This is the white outer skin of a robot's left pillar, seen from close by and bumped by bags. Measured along the pillar (w), ahead (u) and outward (y), it fills the gap of 537 mm between a bowl at w 0 and a hood above; both end in 3 mm walls whose faces lie at y 213 in the middle and y 207 at u ±54. The pillar leans back 9 degrees but both seams are level, so they cross it aslant: 8.5 mm lower at the front edge than in the middle, and 8.5 mm higher at the rear edge. Except close to the edges, the bowl carries a tongue 3 mm high, 1.6 mm under its face, and the hood's wall is recessed from inside to 1.4 mm, for 3.6 mm up from its end. Behind it stands a steel tube, 40 mm wide with its outer face at y 203, and screws of 3.5 mm come through the tube from the inside at w 80 and w 500, where the tube's outer wall has holes of 8.5 mm and 11 mm. No fastener may show outside. The room warms and cools by 20 degrees; 400 a year.

The visible face must match its neighbours' curve without paint, so the cover is moulded in white ABS with a 3 mm wall.

Two 8 mm pegs on the inside enter the tube and take the screws, so nothing shows. A moulding this long varies: 0.2 % of shrinkage over the 420 mm between pegs is 0.8 mm, and 20 degrees add about 0.6 mm against steel. The lower peg therefore locates the cover and the upper one is left to float along the pillar. The seams follow the same logic, 0.6 mm at the bottom and 1.6 mm at the top.

At both ends the wall is halved in a lap, 2.4 mm deep at the bottom and 2 mm at the top, so no gap can be seen through except close to the cover's edges. The 460 mm from the lower peg to the tip of the top tongue may grow by 0.9 + 0.6 = 1.5 mm. A tongue that reached 3 mm into the hood would have only 0.6 mm of room in its recess, and would jam and bow the cover; at 2 mm it has 1.6 mm of room, and still a lap of 0.5 mm on the shortest cover. Two ribs along the tube keep the cover straight, and five cross ribs straddle the tube so that a knock cannot twist it. Short ribs at each peg seat on the steel.

Thick ribs and pegs would be likely to show as sink marks on the bare white face, behind which 50 to 60 % of the wall is usual. The ribs are therefore 1.5 mm thick at the root, 50 %; at 2 mm they would have 67 %. The pegs' own walls are 2.6 mm, 87 %, because a peg must both fill its hole in the tube and hold its screw. So a groove 1 mm deep and 1.5 mm wide runs round each peg where it meets the wall, crossed only by the short ribs. Between these, the largest ball that fits into a peg's root is 3.1 mm across, close to the 3 mm of the plain wall; without the groove it would be 3.4 mm.

The model, in CadQuery:

```python
"""Left pillar cover."""

import math
import cadquery as cq

WALL, DRAFT, RIB_T, RIB_DRAFT = 3, 1, 1.5, 0.6  # the covers are injection-moulded ABS; ribs half as thick as the wall keep sink marks off the face
SEAM, LONG_SEAM = 0.6, 1.6  # the wider one lies at the far end of the pillars' covers, whose length strays most
LAP_T = 1.4
LAP_DEEP = 3
LEAN = 9
LOW_SEAM_Z, HIGH_SEAM_Z = 485, 1015
PILLAR_HALF, CROWN_Y, SKIN_HALF, FULL = 54, 213, 126, 3  # half depth, outer face, and the curve of that face
PILOT = {2.2: 1.8, 3.5: 2.8, 4.2: 3.4}  # holes for thread-forming screws
TUBE_U = 40
TUBE_T = 20
TUBE_Y = 193
TUBE_OUT = TUBE_Y + TUBE_T / 2
COVER_SCREW_WS = (80, 500)
PEG_D = 8
GROOVE_W, GROOVE_DEEP = 1.5, 1  # round each peg in the wall, against sink marks
PILLAR_RIB_WS = (25, 150, 290, 430, 520)
SIDES = (-1, 1)  # behind and ahead of the pillar's middle, or the two faces of a rib


def slope(degrees):
    return math.tan(math.radians(degrees))


def cone(d, start, way, length, draft=DRAFT):
    """A boss or a core pin, which narrows from its start; a negative draft widens it."""
    return cq.Solid.makeCone(d / 2, d / 2 - length * slope(draft), length, cq.Vector(start), cq.Vector(way))


def pilot(screw_d, mouth, way, depth):
    """A moulded hole for a thread-forming screw; it has its size half way down."""
    return cone(PILOT[screw_d] + depth * slope(RIB_DRAFT), mouth, way, depth, RIB_DRAFT)


def web(outline, thick=RIB_T):
    """A moulded rib through points (x, z), which thins away from its root at z = 0."""
    return cq.Solid.makeLoft(
        [
            cq.Wire.makePolygon([cq.Vector(x, s * (thick / 2 - abs(z) * slope(RIB_DRAFT)), z) for x, z in outline], close=True)
            for s in SIDES
        ],
        True,
    )


def crown(u):
    """y of a pillar's outer face, u ahead of its middle."""
    return CROWN_Y * (1 - abs(u / SKIN_HALF) ** FULL) ** (1 / FULL)


def ring_point(u, y, z):
    """A point of the pillar's level section at height z above the floor, in the frame that leans with the pillar."""
    lean = math.radians(LEAN)
    return cq.Vector(u * math.cos(lean), y, (z - LOW_SEAM_Z) / math.cos(lean) - u * math.sin(lean))


def cover_section(z, depths, half):
    outer, inner = (
        [ring_point(u, crown(u) - depth * math.hypot(1, crown(u + 1) - crown(u)), z) for u in (half * k / 4 for k in range(-4, 5))]
        for depth in depths
    )
    return cq.Wire.assembleEdges([
        cq.Edge.makeSpline(outer, parameters=list(range(9))),
        cq.Edge.makeLine(outer[-1], inner[-1]),
        cq.Edge.makeSpline(inner[::-1], parameters=list(range(9))),
        cq.Edge.makeLine(inner[0], outer[0]),
    ])


def pillar_layer(z0, z1, depths=(0, WALL), half=PILLAR_HALF):
    """A layer of the left pillar's skin, between two depths under its face and two heights above the floor."""
    return cq.Workplane(obj=cq.Solid.makeLoft([cover_section(z, depths, half) for z in (z0, z1)], True))


def make_left_pillar_cover():
    """It leans with the pillar: x is u, y is y and z is w. It laps over the bowl's tongue and inside the hood. Two pegs reach into the tube, and take its screws."""
    z0, z1, root = LOW_SEAM_Z + SEAM, HIGH_SEAM_Z - LONG_SEAM, CROWN_Y - 1.5
    inward = cq.Workplane("XZ", origin=(0, root, 0))  # z runs from inside the wall to the tube, y up the pillar
    seat, clear, deep = root - TUBE_OUT, root - TUBE_OUT - 0.3, root - TUBE_OUT + 5

    def place(solid, points):
        return inward.pushPoints(points).eachpoint(lambda loc: solid.moved(loc), True)

    screws = [(0, w) for w in COVER_SCREW_WS]
    cover = (
        pillar_layer(z0, z1)
        # this tongue has as much room in the hood as the seam is wide
        .union(pillar_layer(z1 - 1, HIGH_SEAM_Z + LAP_DEEP + SEAM - LONG_SEAM, (WALL - LAP_T, WALL - 0.1), PILLAR_HALF - 8))
        .cut(pillar_layer(z0 - 1, LOW_SEAM_Z + LAP_DEEP + SEAM, (LAP_T, 2 * WALL), PILLAR_HALF - 6))
    )

    # the pegs' grooves are cut first, so that pegs and ribs stand in them
    groove = cone(PEG_D + 2 * GROOVE_W, (0, 0, root - CROWN_Y + WALL - GROOVE_DEEP), (0, 0, 1), 2 * GROOVE_DEEP, -DRAFT)
    cover = cover.cut(place(groove, screws))

    # two ribs along the tube keep the cover straight
    low, high = PILLAR_RIB_WS[0], PILLAR_RIB_WS[-1]
    long_rib = web([(low, 0), (high, 0), (high, clear), (low, clear)]).rotate(cq.Vector(0, 0, 0), cq.Vector(0, 0, 1), 90)
    cover = cover.union(place(long_rib, [(s * 12, 0) for s in SIDES]))

    # ribs that straddle the tube
    half = [(28, 0), (25, deep), (TUBE_U / 2 + 0.7, deep), (TUBE_U / 2 + 0.4, clear)]
    rib = web(half + [(-u, z) for u, z in half[::-1]])
    cover = cover.union(place(rib, [(0, w) for w in PILLAR_RIB_WS]))

    # a rib each side of a peg seats on the tube
    seat_rib = web([(-12, 0), (12, 0), (12, seat), (-12, seat)])
    peg = cone(PEG_D, (0, 0, 0), (0, 0, 1), seat + 6, RIB_DRAFT)
    cover = cover.union(place(seat_rib, screws)).union(place(peg, screws))

    return cover.cut(place(pilot(3.5, (0, 0, seat + 6), (0, 0, -1), seat + 5), screws))


result = make_left_pillar_cover()
```
